Background: on a lathe chuck, each top jaw is bolted to a sliding jaw and can be shifted along it in 1.5 mm steps. This part sits in the sliding jaw's T-slot and takes both bolts.

- Slot: 14 mm neck; head 22 mm wide and 9.5 mm high under the lips. It is full width from 46.5 to 100 mm from the chuck's axis, and open at the outer end.
- The top jaw has a 14 mm groove above the slot. It starts 7.1 mm above the lips' underside and is 5 mm deep. The part must locate the top jaw sideways in it.
- Two M12 bolts, 25 mm apart, centred 75.75 mm from the axis. They reach 7.9 mm below the lips' underside and are tightened to about 50 kN each.
- It must allow two steps outward while staying inside the slot.
- Coolant all day; 1,600 a year.

Two M12 threads in a part that must pass a 14 mm neck leave only 1 mm of wall beside each thread. That asks for strong steel, so the nut is milled from 42CrMo4 bar already quenched and tempered to 30 HRC. It is then drilled, tapped and blackened, with no hardening afterwards to distort it.

One T-section runs the whole length. The neck is 13.96 mm wide and 11.5 mm high, so it stands 4.4 mm into the top jaw's groove and keeps clear of its roof. The foot is 21 mm wide and 8.5 mm thick, which leaves 1 mm below it. Both bolts together load its two shoulders in shear with 100,000/(2 x 8.5 x 42) = 140 MPa.

The length of 42 mm puts the outer end 96.75 mm from the axis. Two steps outward bring it to 99.75 mm, still inside the slot. The threads run right through, so the bolts engage over 19 mm.

The model, in build123d:

```python
"""T-nut.

x runs along the slot from midway between the bolts, 75.75 mm from the chuck's axis; z = 0 is the lips' underside.
"""

from build123d import *

PLAY = 0.04  # of the neck in the slot and the top jaw's groove
SLOT_W = 14  # 8 inch jaw standard
JAW_BOLT = 12
JAW_BOLT_STEP = 25
TNUT_L, TNUT_W, TNUT_FOOT, TNUT_NECK = 42, 21, 8.5, 11.5


def symmetric(*half):
    """A closed section from its right half, given bottom to top."""
    return [*half, *[(-u, v) for u, v in reversed(half)]]


neck = (SLOT_W - PLAY) / 2
with BuildPart() as nut:
    with BuildSketch(Plane.YZ):
        Polygon(*symmetric((TNUT_W / 2, -TNUT_FOOT), (TNUT_W / 2, 0), (neck, 0), (neck, TNUT_NECK)), align=None)
    extrude(amount=TNUT_L / 2, both=True)
    with GridLocations(JAW_BOLT_STEP, 0, 2, 1):
        Hole(JAW_BOLT / 2)

result = nut.part
```
